- Holds the upper latch of a van's front door. There is no body pillar behind this door, so the latch ties it to the roof rail.
- Datum: centre of the latch's mounting face; x up along the door, y fore and aft, z toward the door.
- Latch: 84 (x) × 44 (y) × 32 mm (z), with two M6 threads at x ±30 and a striker mouth 32 mm across at the centre. The striker pin comes from the cabin side.
- The door's steel inner panel lies at z 36, nearly flat there. The carrier stands on it for good.
- Load: 11 kN pushing the door outward, which pulls latch and striker apart (UN R11). The hinges take fore-and-aft loads.
- The latch must be replaceable in the finished door, and its cable enters from below.
- Dry side of the door, -30 to 60 °C.
- 2,000 a year.

A U-section bridges the latch: its back lies on the cabin side and its two legs stand on the door panel. When the door is pushed outward, the striker pulls the latch against the back. The screws then only position it, and do not carry the 11 kN.

The section is 62 × 40 mm with a 4 mm wall, in S355. Inside it is 54 mm wide and 36 mm deep, so the latch has 5 mm at each side and 4 mm above the panel. Both ends are open, so the latch slides in after welding and the cable can leave downward.

At 100 mm long, the legs carry 11,000 / (2 × 100 × 4) = 14 MPa into their welds. The latch is stiffer than the back and presses on it with its edges, 7 mm from the middle of each leg. Along the middle of the back the holes leave 100 - 32 - 2 × 7 = 54 mm of steel, which bends at 5,500 × 7 / (54 × 4² / 6) = 267 MPa, below its yield strength of 355 MPa.

The piece is sawn from U-section and drilled: 32 mm for the striker and two 7 mm holes for the M6 screws. The steel between these holes is 10.5 mm wide.

The inside corners set the width. A steel U-section with this wall has a radius of about 4 mm there. In a section 55 mm wide, the latch's edges would be 1.5 mm from the legs and ride on the radii, 0.9 mm short of the back. The section is therefore 62 mm wide, and bent to order from S355MC, a grade for cold forming, with an inside radius of at most 4 mm. The flat between the radii is 62 - 2 × 4 - 2 × 4 = 46 mm, for a latch of 44 mm.

The part in CadQuery (millimetres):

```python
"""Latch carrier. Its origin is at the lower end of the back, on the cabin face; the brief's datum lies at (50, 0, 4)."""

import cadquery as cq


def channel(section, length, bend):
    """Channel (width, height, wall) along X, its back on Z = 0; bend is the radius inside its corners."""
    width, height, wall = section
    outside = (
        cq.Workplane("XY")
        .box(length, width, height, centered=(False, True, False))
        .edges("|X and <Z")
        .fillet(bend + wall)
    )
    inside = (
        cq.Workplane("XY", origin=(0, 0, wall))
        .box(length, width - 2 * wall, height, centered=(False, True, False))
        .edges("|X and <Z")
        .fillet(bend)
    )
    return outside.cut(inside)


LATCH_SCREWS = (-30, 30)
LATCH_MOUTH = 32
TOP_LATCH_HIGH = 100
LATCH_CARRIER = (62, 40, 4)
LATCH_CARRIER_BEND = 4  # at most; leaves a flat of 46 for the latch, which is 44 wide

holes = (
    cq.Workplane("XY", origin=(TOP_LATCH_HIGH / 2, 0, 0))
    .circle(LATCH_MOUTH / 2)
    .pushPoints([(x, 0) for x in LATCH_SCREWS])
    .circle(7 / 2)
    .extrude(LATCH_CARRIER[2])
)

result = channel(LATCH_CARRIER, TOP_LATCH_HIGH, LATCH_CARRIER_BEND).cut(holes)
```
